Base plate of an indoor robot, 92 kg laden. Places are x/y in mm from the robot's middle, x forward; the underside is 100 above the floor.

1. Fit inside a 1.2 mm skirt with outer corners 243/±134, 156/±238, -164/±238, -210/±192.
2. Castors underneath: M8, 51.5 × 61.5 apart, about 192/±110 and -168/±156.
3. Pass 170 mm wheels at x 0, from y ±156 outward, and axle caps, 50 × 32, at 0/±140. Both rise 11, moving 5 forward, and drop 11, moving 4 back.
4. M8 pillars: 120/±205, -150/±205. M5 posts: 170/±196, 231/±123.
5. M6 for arms: 108/±117, 108/±163, 58/±140.
6. M5 from above: -141/±22, 111/±22, -110/±222, 187/±176.
7. Eight feet with tabs 20 × 8, at 213/±33 (35°), 145/±193 (60°), -112/±199 (90°), -181/±73 (145°); 450 N each.
8. Cable bushes, 18 mm: 113/±85. Pipe, 16 mm: -80/-130.
9. Wet floors; 120 a year.

Nearly everything on this plate is a hole at a given place, so I make it flat: mild steel, laser-cut in one pass, tapped, and powder-coated after welding.

It is 5 mm thick. That gives the M5 screws six turns of thread in the plate itself. If the robot tips, a foot presses with 450 N about 35 mm from its tab. A strip 100 mm wide then sees 450 × 35 / 417 = 38 MPa.

The outline lies 4 mm inside the skirt's outer face, so the skirt drops over it with 2.8 mm to spare. Each wheel opening is 182 mm long and set 2.5 mm forward, because the wheel moves forward as it rises; about 4 mm stays free at both ends of travel. A narrower opening joins it for the axle cap.

The castor holes are 10.5 mm, for weld nuts on top, so the screws go in from below. The slots for the feet's tabs have 0.4 mm of play, and place the feet for welding.

The part in FreeCAD (millimetres):

```python
"""Chassis plate. Its underside lies at z = 0, which is 100 above the floor."""

import FreeCAD as App
import Part
from FreeCAD import Vector

FRONT, REAR, SIDE = 243, -210, 238
FRONT_HALF, SIDE_FRONT = 134, 156
REAR_CUT = 46
SKIN = 1.2
CHASSIS_T, CHASSIS_INSET = 5, 4
CASTORS = [(x, side * y) for x, y in ((192, 110), (-168, 156)) for side in (1, -1)]
CASTOR_HOLES = (51.5, 61.5)
WELD_NUT_HOLE = 10.5
POST_X = (120, -150)
PILLAR_Y = 205
SCANNER_POSTS = [(x, side * y) for x, y in ((170, 196), (231, 123)) for side in (1, -1)]
LUG_HOLE = 15
SIDE_LUG_X = -110
MOTOR_GROMMETS = [(113, 85), (113, -85)]
MOTOR_GROMMET_D = 18
TIP_TOES = ((251, 60, 35), (168, 234, 60), (-112, 246, 90), (-219, 100, 145))  # x, y and heading; as far out as leaves the bumpers their stroke, and clear of the castors' swing
TIP_ROOT_X = -45
TIP_TAB = 20
TIP_T = 8
TIP_CAP_T = 2
AXLE_X = 0
WHEEL_D = 170
TRACK = 396
PIVOT_X = 108
ARM_Y = 140
ARM_W = 32
AXLE_BOSS = 48
ROD_X = 58
FORK_SCREWS = 46
BATTERY = (220, 232, 132)
BATTERY_X = -15
BATTERY_SCREWS = (BATTERY[0] + 32, 44)
SPILL_AT = (-80, -130)
SPILL_D = 16
BRAKE_Z = (-39, -25, -22)
CLEAR = {3: 3.4, 4: 4.5, 5: 5.5, 6: 6.6, 8: 9}
SIDES = (1, -1)
Z = Vector(0, 0, 1)
PLAN = [(REAR, REAR_CUT - SIDE), (REAR + REAR_CUT, -SIDE), (SIDE_FRONT, -SIDE), (FRONT, -FRONT_HALF)]
PLAN += [(x, -y) for x, y in PLAN[::-1]]
PILLARS = [(x, side * PILLAR_Y) for x in POST_X for side in SIDES]


def grid(a, b, x=0, y=0):
    return [(x + i * a / 2, y + j * b / 2) for i in SIDES for j in SIDES]


def front_chamfer(side, depth):
    """A point at a depth behind the middle of a front chamfer."""
    middle = Vector((FRONT + SIDE_FRONT) / 2, side * (FRONT_HALF + SIDE) / 2, 0)
    out = Vector(SIDE - FRONT_HALF, side * (FRONT - SIDE_FRONT), 0).normalize()
    spot = middle - out * depth
    return spot.x, spot.y


def shifted(points, by):
    """The corners of a closed polyline moved to its left."""
    spots = [Vector(x, y, 0) for x, y in points]
    ends = spots[-1:] + spots + spots[:1]
    lefts = [Z.cross((b - a).normalize()) for a, b in zip(ends, ends[1:])]
    return [p + (a + b) * (by / (1 + a.dot(b))) for p, a, b in zip(spots, lefts, lefts[1:])]


def rounded(solid, r):
    """A prism with its upright edges rounded."""
    return solid.makeFillet(r, [e for e in solid.Edges if e.BoundBox.ZLength > CHASSIS_T / 2])


def plan(inset, r):
    corners = shifted(PLAN, inset)
    outline = Part.Face(Part.makePolygon(corners + corners[:1]))
    return rounded(outline.extrude(Z * CHASSIS_T), r)


def opening(length, width, x, y):
    return rounded(Part.makeBox(length, width, CHASSIS_T, Vector(x - length / 2, y - width / 2, 0)), 5)


LUG_SCREWS = [(SIDE_LUG_X, side * (SIDE - SKIN - LUG_HOLE)) for side in SIDES]
LUG_SCREWS += [front_chamfer(side, SKIN + LUG_HOLE) for side in SIDES]
CASTOR_SCREWS = [p for x, y in CASTORS for p in grid(*CASTOR_HOLES, x, y)]
FORK_HOLES = [(PIVOT_X, side * ARM_Y + k * FORK_SCREWS / 2) for side in SIDES for k in SIDES]
RODS = [(ROD_X, side * ARM_Y) for side in SIDES]

notch = TRACK / 2 + BRAKE_Z[0] - 4
plate = plan(CHASSIS_INSET, 10)
cuts = []
for side in SIDES:
    # wheel and brake, which move forward as they rise
    cuts.append(opening(WHEEL_D + 12, 100, AXLE_X + 2.5, side * (notch + 50)))
    # the axle's cap
    cuts.append(opening(AXLE_BOSS + 16, ARM_W + 48, AXLE_X + 2.5, side * (ARM_Y + 20)))

tapped = ((LUG_SCREWS, 5), (grid(*BATTERY_SCREWS, BATTERY_X), 5))
plain = ((CASTOR_SCREWS, WELD_NUT_HOLE), (PILLARS, CLEAR[8]), (FORK_HOLES + RODS, CLEAR[6]), (SCANNER_POSTS, CLEAR[5]), (MOTOR_GROMMETS, MOTOR_GROMMET_D), ([SPILL_AT], SPILL_D + 2))
for spots, d in tapped + plain:
    for x, y in spots:
        cuts.append(Part.makeCylinder(d / 2, CHASSIS_T, Vector(x, y, 0)))

length, width = TIP_TAB + 0.4, TIP_T + 0.4
slot = Part.makeBox(length, width, CHASSIS_T, Vector(TIP_ROOT_X - TIP_CAP_T - length / 2, -width / 2, 0))
for x, y, heading in TIP_TOES:
    for side in SIDES:
        cuts.append(slot.rotated(Vector(0, 0, 0), Z, side * heading).translated(Vector(x, side * y, 0)))

result = plate.cut(cuts).removeSplitter()
Part.show(result)
```
